This link carries the elbow of a small robot arm from its shoulder. Heights are measured along the link from the shoulder axis.

1. Shoulder housing: Ø50 socket, mouth at 38 mm, floor at 30. Eight countersunk M2.5 screws enter radially at 34, the first at 22.5° and then every 45°. Their tips reach to 21.1 mm from the link's axis.
2. Elbow housing: Ø40 socket, mouth at 154.3, floor at 160.5. Eight M2 screws enter at 157.4 at the same angles; their tips reach to 17.1 mm from the axis.
3. The housings are Ø54.6 and Ø44.6 outside at their mouths.
4. A loose bundle of wires runs through the link and must not meet screw tips or sharp steps.
5. Bending up to 19 N m at the shoulder end. Keep it light.
6. Hands touch it; splashes reach it.
7. 200 a year.

Two round sockets on one axis and a way through for wires make this a turned tube. I take thick 6061-T6 tube, bore it, drill and tap it in a jig, and anodise it.

The spigots are Ø49.98 and Ø39.98 and stop 0.2 mm short of the socket floors, so the outer shoulders seat first. Between them the tube is Ø45 with a Ø41 bore. At 19 N m the 2 mm wall sees 19,000 × 22.5 / 62,600 = 7 MPa.

Screw tips set the walls at the ends. The large spigot is 4.5 mm thick, so tips at 21.1 mm stay outside the 20.5 mm bore radius. At the elbow the bore narrows to Ø34, which covers tips at 17.1 mm. It narrows over a 4 mm cone, so no square step meets the wires.

Outside, an arc flares from Ø45 to Ø55 at the shoulder, and a Ø46 collar stands near the elbow. Outer edges are broken by 0.2 mm.

The model, in CadQuery:

```python
"""Upper tube."""

import cadquery as cq

UPPER_ARM = 185.5
FINE_EDGE = 0.2  # edge break at the outside's seams and low steps
SLIP = 0.02  # play of a located fit, off the shaft
RING_SCREWS = 8
RING_START = 180 / RING_SCREWS


class Size:
    """One size of joint. Its z runs along the axis toward the cap, its x along the stub, from where the two cross."""

    def __init__(self, d, stub, ring, socket_depth, screw):
        self.stub, self.ring, self.socket_depth, self.screw = stub, ring, socket_depth, screw
        self.r = d / 2
        self.bore = d - 5  # gear bore and stub socket
        self.floor = stub - socket_depth


LARGE = Size(d=55, stub=38, ring=34, socket_depth=8, screw=2.5)
SMALL = Size(d=45, stub=31.2, ring=28.1, socket_depth=6.2, screw=2)
FLARE = (39.4, 44, 5.5)  # from and to, measured from the shoulder axis, and radius
COLLAR_D, COLLAR_FROM, COLLAR_W = 46, 1.4, 3.6
UPPER_BORE, SPIGOT_BORE = 41, 34
TIP_EDGE = 0.5


def screw_ring(r, z, screw, depth):
    """Eight screw holes round the z axis, each running inward from r."""
    hole = cq.Workplane("YZ", origin=(r - depth, 0, z)).circle(screw / 2).extrude(depth)
    holes = cq.Workplane()
    for k in range(RING_SCREWS):
        holes = holes.add(hole.rotate((0, 0, 0), (0, 0, 1), RING_START + k * 360 / RING_SCREWS))
    return holes.combine()


def upper_tube_section():
    bore, spigot_bore, collar = UPPER_BORE / 2, SPIGOT_BORE / 2, COLLAR_D / 2
    low_spigot, low_tip = (LARGE.bore - SLIP) / 2, LARGE.floor + 0.2
    top = UPPER_ARM - SMALL.stub
    spigot, tip = (SMALL.bore - SLIP) / 2, top + SMALL.socket_depth - 0.2
    near, far = top - COLLAR_FROM, top - (COLLAR_FROM + COLLAR_W)
    return (
        cq.Workplane("XZ")
        # lower spigot and shoulder
        .moveTo(bore, low_tip + TIP_EDGE)
        .lineTo(bore + TIP_EDGE, low_tip)
        .lineTo(low_spigot - TIP_EDGE, low_tip)
        .lineTo(low_spigot, low_tip + TIP_EDGE)
        .lineTo(low_spigot, LARGE.stub)
        .lineTo(LARGE.r - FINE_EDGE, LARGE.stub)
        .lineTo(LARGE.r, LARGE.stub + FINE_EDGE)
        .lineTo(LARGE.r, FLARE[0] - FINE_EDGE)
        .lineTo(LARGE.r - FINE_EDGE, FLARE[0])
        .radiusArc((SMALL.r, FLARE[1]), FLARE[2])
        # collar
        .lineTo(SMALL.r, far)
        .lineTo(collar - FINE_EDGE, far)
        .lineTo(collar, far + FINE_EDGE)
        .lineTo(collar, near - FINE_EDGE)
        .lineTo(collar - FINE_EDGE, near)
        .lineTo(SMALL.r, near)
        .lineTo(SMALL.r, top - FINE_EDGE)
        .lineTo(SMALL.r - FINE_EDGE, top)
        # upper spigot
        .lineTo(spigot, top)
        .lineTo(spigot, tip - TIP_EDGE)
        .lineTo(spigot - TIP_EDGE, tip)
        .lineTo(spigot_bore + TIP_EDGE, tip)
        .lineTo(spigot_bore, tip - TIP_EDGE)
        # bore
        .lineTo(spigot_bore, top - 5)
        .lineTo(bore, top - 9)
        .close()
    )


tube = (
    upper_tube_section()
    .revolve(360, (0, 0), (0, 1))
    .cut(screw_ring(LARGE.bore / 2, LARGE.ring, LARGE.screw, 6))
    .cut(screw_ring(SMALL.bore / 2, UPPER_ARM - SMALL.ring, SMALL.screw, 4))
)

result = tube
```
